Leads cross a robot's elbow on the outside of a flat metal cheek. They must be held there, so that bending the joint doesn't pull on their plugs.

- Leads: 1 mm thick, side by side within a 9 mm band.
- Cheek: flat, with two M2 threads 15 mm apart, one on each side of the leads.
- When the elbow bends, the forearm's cover sweeps over this place, its inner face 2.3 mm above the cheek. Nothing may stand higher, fasteners included.
- Nothing may cut the insulation.
- Colour: black. Quantity: 10,000 a year.

Height decides this part: everything has to stay under 2.3 mm. I make a flat bar 2.2 mm high, 21 mm long and 6 wide, injection moulded in black PC-ABS.

A channel 9 mm wide runs across its underside. It is 0.9 mm deep, 0.1 less than the leads are thick, so the screws press the leads onto the cheek while the bar's ends bear on the metal and limit the squeeze. That leaves 1.3 mm of plastic over the leads. The channel's corners are rounded along the leads, and plastic is kinder to insulation than a sheet edge. The edges round its two mouths, where the leads flex as the elbow bends, could chafe through the insulation if they were square, so they are rounded to 0.5 mm. Between these rounds, 5 mm of the channel's length still presses the leads. The core can form the rounds too.

The two screws are countersunk, with their heads 0.1 mm below the top, as a pan head would stand in the cover's way. The outer walls have 1 degree of draft. The core forms the channel, and the mould needs no slides.

CAD program (CadQuery, mm):

```python
"""Elbow clamp."""

import cadquery as cq

SIDES = (1, -1)
CLEAR = 2.2
SINK_D, SINK_CONE, SUNK = 4, 4.4, 0.1
CLAMP_HOLE = (7.5, 12.3)  # a screw's distance from the bar's middle, and that middle's from the elbow's axis
CLAMP_SIZE, CLAMP_GAP = (21, 6), 9
ELBOW_CLAMP = (2.2, 0.9)
MOUTH_R = 0.5  # rounds the channel's mouths, where the leads flex


def countersinks(body, spots, face, sunk=SUNK):
    """Clearance holes for 90 degree heads that lie sunk under the face."""
    rim = face - (sunk + (SINK_CONE - SINK_D) / 2)
    return (
        body.copyWorkplane(cq.Workplane("XY", origin=(0, 0, face)))
        .pushPoints(spots)
        .circle(SINK_D / 2)
        .cutBlind(rim - face)
        .copyWorkplane(cq.Workplane("XY", origin=(0, 0, rim)))
        .pushPoints(spots)
        .cskHole(CLEAR, SINK_D, 90)
    )


CLAMP_SCREWS = [(s * CLAMP_HOLE[0], 0) for s in SIDES]


def cable_clamp(high, channel):
    """Presses the leads flat on the metal cheek, whose face is at z = 0; they run along y."""
    long, wide = CLAMP_SIZE
    outline = cq.Sketch().rect(long, wide).vertices().fillet(1.5)
    leads = (
        cq.Workplane("XZ")
        .rect(CLAMP_GAP, 2 * channel)
        .extrude(wide, both=True)
        .edges("|Y")
        .fillet(0.8)
    )
    body = (
        cq.Workplane("XY")
        .placeSketch(outline)
        .extrude(high, taper=1)
        .cut(leads)
        .edges()
        .filter(
            lambda edge: abs(edge.Center().x) < CLAMP_GAP / 2 + 0.1
            and abs(edge.Center().y) > wide / 2 - 0.1
            and edge.Center().z < channel + 0.1
        )
        .fillet(MOUTH_R)
    )
    return countersinks(body, CLAMP_SCREWS, high)


result = cable_clamp(*ELBOW_CLAMP)
```
